Two 6204 ball bearings (20 x 47 x 14 mm) sit in the hub of a track wheel, on a 19.99 mm axle. Between their outer rings the hub has a land 19.4 mm long, with a 41 mm bore. We need the piece that keeps the inner rings apart.

A through bolt clamps the inner rings and this piece together with up to 27 kN. None of that force may pass through the balls. The inner rings are 28.6 mm across, and the seals begin just outside them and must not be touched. The hub is sealed only by the bearings, so some damp will get in. Yearly need: 3,000.

The length decides whether the bearings survive. At 20 mm the spacer is 0.6 mm longer than the land, so only one outer ring can meet its shoulder. The clamp force then runs from inner ring to inner ring and the balls stay free.

The outside is 25 mm, which leaves 1.8 mm all round before the inner ring's edge and the seal. The bore of 20.3 mm slips over the axle. The ring's area is 167 mm2, so 27 kN presses it with 162 MPa, below the 235 MPa yield of S235.

A plain ring suits a lathe: tube is bored, parted to length and tumbled. Zinc plating keeps damp from rusting it to the axle.

The model, in OpenSCAD:

```openscad
// Bearing spacer.

$fn = 96;

WHEEL_HUB_W = 48;
WHEEL_BEARING = [20, 47, 14, 28.6];  // 6204: bore, outside, width, inner ring
SPACER_D = 25;
SPACER_BORE = 20.3;

BEARING_SPACER_L = WHEEL_HUB_W - 2 * WHEEL_BEARING[2];

eps = 0.01;

difference() {
    cylinder(d = SPACER_D, h = BEARING_SPACER_L);
    translate([0, 0, -eps])
        cylinder(d = SPACER_BORE, h = BEARING_SPACER_L + 2 * eps);
}
```
